One air cylinder pulls a gripper's jaw shut, but the jaw hangs from two sliding brackets. A cross member has to share the pull between them. The datum is the midpoint between the brackets.

1. The brackets slide on parallel rails 440 mm apart and are 44.45 mm wide. Each has two 9 mm holes for M8 screws, 9 mm above and below the cylinder's axis.
2. The cylinder's rod is 55 mm to one side of the midpoint. It ends in a flat face with an M10 inside thread, 19 mm short of the line of the brackets' holes.
3. Pull: 1,750 N. A lock can hold 2,000 N.
4. The jaw must not skew on its rails.
5. Wet food plant. 400 a year.

A square bar is enough. At 38.1 mm, half its thickness fills the 19 mm between the rod's face and the line of the bracket screws, so nothing needs packing.

It is a beam with an off-centre load. The pull gives 1,750 x 143 x 253 / 396 = 160 N m at the rod, where the 11 mm hole weakens it; the stress is about 24 MPa. What matters more is skew, and it bends only 0.16 mm. Anodised 6061-T6 is therefore stiff enough, and light to move.

The length, 440 - 44.45 = 395.55 mm, sets how far apart the brackets run. So the bar is sawn long and both ends are faced. Each end has two M8 threads, 19 mm deep. The rod's screw passes through a clearance hole, which lets the cylinder find its own line before it is tightened.

The model, in build123d:

```python
"""Jaw hanger."""

import math
from dataclasses import dataclass
from build123d import *

PITCH = {3: 0.5, 4: 0.7, 5: 0.8, 6: 1, 8: 1.25, 10: 1.5, 12: 1.75, 16: 2, 20: 2.5, 24: 3}
TAP_DRILL = {3: 2.5, 4: 3.3, 5: 4.2, 6: 5, 8: 6.8, 10: 8.5, 12: 10.2, 16: 14, 20: 17.5, 24: 21}
CLEAR = {3: 3.4, 4: 4.5, 5: 5.5, 6: 6.6, 8: 9, 10: 11, 12: 13.5, 16: 17.5, 20: 22, 24: 25}


def facing(way, at):
    """The face that looks along way at that coordinate. Spots on it are (x, y) on a z face, (x, z) on a y face and (y, z) on an x face."""
    return way, at


@dataclass(frozen=True)
class Holes:
    """Equal holes in one face. tap: depth of the thread d; sink: (diameter, depth) of a counterbore; lead: chamfer at the mouth."""

    face: tuple
    spots: list
    d: float
    depth: float
    tap: float = 0
    sink: tuple = None
    lead: float = 0
    fine: float = 0

    @property
    def pitch(self):
        return self.fine or PITCH[self.d]

    @property
    def drill(self):
        return self.d if not self.tap else self.d - self.fine if self.fine else TAP_DRILL[self.d]

    @property
    def out(self):
        return Vector(*[(axis == self.face[0][1]) * int(self.face[0][0] + "1") for axis in "XYZ"])

    @property
    def mouths(self):
        k = "XYZ".index(self.face[0][1])
        return [Vector(*spot[:k], self.face[1], *spot[k:]) for spot in self.spots]

    def seats(self, lift=0):
        """Where the screws' heads bear."""
        return [Location(Plane(p + self.out * (lift - (self.sink[1] if self.sink else 0)), z_dir=self.out)) for p in self.mouths]


def tapped(face, spots, d, depth, through=False, fine=0):
    """Threads of that depth; a blind one is drilled three pitches deeper."""
    return Holes(face, spots, d, depth if through else depth + math.ceil(3 * (fine or PITCH[d])), tap=depth, fine=fine)


def broken(profile):
    """(diameter, z) corners of a turned profile, with the chamfer that a third number asks for."""
    out = []
    for before, corner, after in zip(profile[-1:] + profile[:-1], profile, profile[1:] + profile[:1]):
        if len(corner) == 2:
            out.append(corner)
            continue
        for other in (before, after):
            dr, dz = (other[0] - corner[0]) / 2, other[1] - corner[1]
            share = corner[2] / math.hypot(dr, dz)
            out.append((corner[0] + 2 * dr * share, corner[1] + dz * share))
    return out


def spun(profile):
    with BuildPart() as part:
        with BuildSketch(Plane.XZ):
            Polygon(*[(d / 2, z) for d, z in broken(profile)], align=None)
        revolve(axis=Axis.Z)
    return part.part


def drill(*groups, turns=(0,), frames=None):
    """Takes these holes out of the piece that is being built, again at each of the turns about z, or on each of the frames."""
    tools = []
    for holes in groups:
        top, wall = -holes.sink[1] if holes.sink else 0, []
        if holes.sink:
            wall += [(holes.sink[0], 0), (holes.sink[0], top)]
        wall += [(holes.d + 2 * holes.lead, top), (holes.d, top - holes.lead)] if holes.lead else [(holes.d, top)]
        if 0 < holes.tap < holes.depth:
            wall += [(holes.d, -holes.tap), (holes.drill, -holes.tap), (holes.drill, -holes.depth)]
        else:
            wall += [(holes.d, -holes.depth)]
        tool = spun([(0, 0), *wall, (0, -holes.depth)])
        tools += [frame * (Plane(p, z_dir=holes.out) * tool) for p in holes.mouths for frame in frames or [Rot(0, 0, turn) for turn in turns]]
    add(tools, mode=Mode.SUBTRACT)


POST_SPAN = 440
BRACKET_W = 44.45
HANGER = 38.1
AIR_OFF = 55
HANGER_LEN = POST_SPAN - BRACKET_W
HANGER_HOLE = Holes(facing("+Y", HANGER / 2), [(-AIR_OFF, 0)], CLEAR[10], HANGER)
HANGER_THREADS = [tapped(facing(way, side * HANGER_LEN / 2), [(0, -9), (0, 9)], 8, 19) for way, side in (("+X", 1), ("-X", -1))]

with BuildPart() as hanger:
    Box(HANGER_LEN, HANGER, HANGER)
    drill(HANGER_HOLE, *HANGER_THREADS)

result = hanger.part
```
